Clamp a ceramic faucet cartridge to its valve body, and carry the decorative sleeve that hides it. Heights are from the cartridge's underside.

- Cartridge: 35 mm across up to a shoulder at 24, then a 26 mm collar.
- An adapter 35 mm across lies beneath, down to -4.2.
- Body: male M38 x 1.5 neck from -4.2 down to a flat face at -15. Clamping must not depend on tolerances, which add up to 0.5 mm.
- Sleeve: bore 41.5 mm at height 26, widening to 42.15 mm at its back edge, which must stop at -11. Above 26 it closes in as a ball of 20.75 mm inner radius. It is held by a 39 x 1.5 O-ring and pulls off by hand.
- Spanner: 32 mm, from the front.
- Thrust: 16 bar over a 30 mm pocket, 1.1 kN. 30,000 a year.

If the nut reached the body's face before the cartridge was tight, the seals would leak. So it ends at -13.5, leaving 1.5 mm of free run against 0.5 mm of tolerance, and it can be tightened again later.

It is turned from CW617N brass tube, with the bore and clamping shoulder cut in one chucking so that they run true. The shoulder is 3 mm thick and presses on the cartridge at 24. The thread is 8.5 mm long and ends in a relief. There the wall is thinnest, 1.45 mm, and 1.1 kN over 181 mm² is only 6 MPa.

Outside it is 41.2 mm, with the O-ring groove at 19. A 43 mm bead at the back stops the sleeve at -11. The 32 mm hexagon is milled on the front, up to 33, where its corners still clear the inside of the sleeve's ball.

The part in FreeCAD (millimetres):

```python
"""Cartridge nut."""

import math

import FreeCAD as App
import Part
from FreeCAD import Vector

BODY_Z = -32  # the valve body's face at its deepest; it may lie 29 nearer the tiles
NUT_RING = (39, 1.5)
GROOVE_DEPTH, GROOVE_WIDTH = 0.8, 1.4  # times the cord
CARTRIDGE_D = 35
CARTRIDGE_SHOULDER = 24
CARTRIDGE_COLLAR = 26
POST_PIVOT = 30
PIVOT_Z = 13  # from the tiles
CARTRIDGE_Z = PIVOT_Z - POST_PIVOT
NUT_D, NUT_FRONT, NUT_LEAD, NUT_RING_Z = 41.2, 27, 1.5, 19
NUT_TAKE_UP = 1.5  # it ends clear of the valve body's face, so that it bears on the cartridge alone
NUT_BEAD_D, NUT_BEAD_Z, NUT_BACK = 43, -11, BODY_Z + NUT_TAKE_UP - CARTRIDGE_Z
NUT_AF, NUT_END = 32, 33
NUT_THREAD = 38
NUT_THREAD_END = -5
NUT_RELIEF_D, NUT_RELIEF_END = 38.3, -2
NUT_BORE, NUT_MOUTH = CARTRIDGE_D + 0.3, CARTRIDGE_COLLAR + 0.4
SLEEVE_D = 43.5
SLEEVE_WALL = 1
SLEEVE_BORE = SLEEVE_D - 2 * SLEEVE_WALL


def groove_d(ring, seat_d):
    """The floor of a shaft's groove, whose O-ring seals in a bore of seat_d."""
    return seat_d - 2 * GROOVE_DEPTH * ring[1]


def turned(*points):
    """A solid of revolution about z, from an outline of (diameter, z) points."""
    outline = [Vector(d / 2, 0, z) for d, z in points]
    face = Part.Face(Part.makePolygon(outline + outline[:1]))
    return face.revolve(Vector(0, 0, 0), Vector(0, 0, 1), 360)


def groove(ring, seat_d, z):
    width = GROOVE_WIDTH * ring[1]
    base = Vector(0, 0, z - width / 2)
    outer = Part.makeCylinder((seat_d + 1) / 2, width, base)
    return outer.cut(Part.makeCylinder(groove_d(ring, seat_d) / 2, width, base))


nut = turned((NUT_THREAD, NUT_BACK), (NUT_BEAD_D, NUT_BACK), (NUT_BEAD_D, NUT_BEAD_Z), (NUT_D, NUT_BEAD_Z), (NUT_D, NUT_FRONT - NUT_LEAD),
             (NUT_D - NUT_LEAD, NUT_FRONT), (NUT_MOUTH, NUT_FRONT), (NUT_MOUTH, CARTRIDGE_SHOULDER), (NUT_BORE, CARTRIDGE_SHOULDER),
             (NUT_BORE, NUT_RELIEF_END), (NUT_RELIEF_D, NUT_RELIEF_END), (NUT_RELIEF_D, NUT_THREAD_END), (NUT_THREAD, NUT_THREAD_END))
nut = nut.cut(groove(NUT_RING, SLEEVE_BORE, NUT_RING_Z))

corner_r = NUT_AF / 2 / math.cos(math.pi / 6)
corners = [
    Vector(corner_r * math.cos(i * math.pi / 3), corner_r * math.sin(i * math.pi / 3), NUT_FRONT)
    for i in range(6)
]
hexagon = Part.Face(Part.makePolygon(corners + corners[:1])).extrude(Vector(0, 0, NUT_END - NUT_FRONT))
hexagon = hexagon.cut(Part.makeCylinder(NUT_MOUTH / 2, NUT_END - NUT_FRONT, Vector(0, 0, NUT_FRONT)))

result = nut.fuse(hexagon).removeSplitter()
Part.show(result)
```
